A desk lid rests on two sliding bars, and each bar leaves the case through a post beside the top drawer. The post stands on a rail and reaches the underside of the writing shelf, 189 mm higher. One face is glued to the case side; the drawer runs 19 mm from that side. The bar is 11 mm thick and 64 mm high, and runs against the side, directly under the shelf. Behind the post, 30 mm from the case front, a hidden guide carries the bar on. With 25 kg on the lid's edge and one bar taking it all, the bar presses down here with about 920 N. The post is in plain view; 300 are needed a year.

Because it is seen from the front, this short piece is solid mahogany, varnished; the guide behind it can be something cheaper. It is 18 mm wide, which leaves the drawer 1 mm of play, 30 mm deep and 189 mm high.

A rebate in the upper part takes the bar. It is 12 mm wide and 65 mm high, so the bar has 0.5 mm each side and 1 mm above. That leaves a 6 mm wall between bar and drawer, and a full 18 x 30 column below the ledge. The 920 N spread over 11 × 30 mm is about 2.8 MPa. With the grain upright, the column carries it in its strong direction. One straight rebate is simple to rout, and the piece can be turned back to front to serve either side of the desk.

The part in CadQuery (millimetres):

```python
"""Loper upright."""

import cadquery as cq

PANEL = 18
THICK = 22
FOOT_H = 153
WRITING_Z = 756
FLOORS = (FOOT_H + THICK, 368, 549)
SHELF_Z = WRITING_Z - PANEL
TOP_RAIL_DEPTH = 30
LOPER_T = 11
LOPER_H = 64
LOPER_PLAY = 0.5
HEADROOM = 1

high = SHELF_Z - FLOORS[2]
notch_w = LOPER_T + 2 * LOPER_PLAY
notch_h = LOPER_H + HEADROOM

notch = cq.Workplane("XY", origin=(-notch_w, 0, high - notch_h)).box(
    notch_w, TOP_RAIL_DEPTH, notch_h, centered=(False, True, False)
)

result = (
    cq.Workplane("XY", origin=(-PANEL, 0, 0))
    .box(PANEL, TOP_RAIL_DEPTH, high, centered=(False, True, False))
    .cut(notch)
)
```
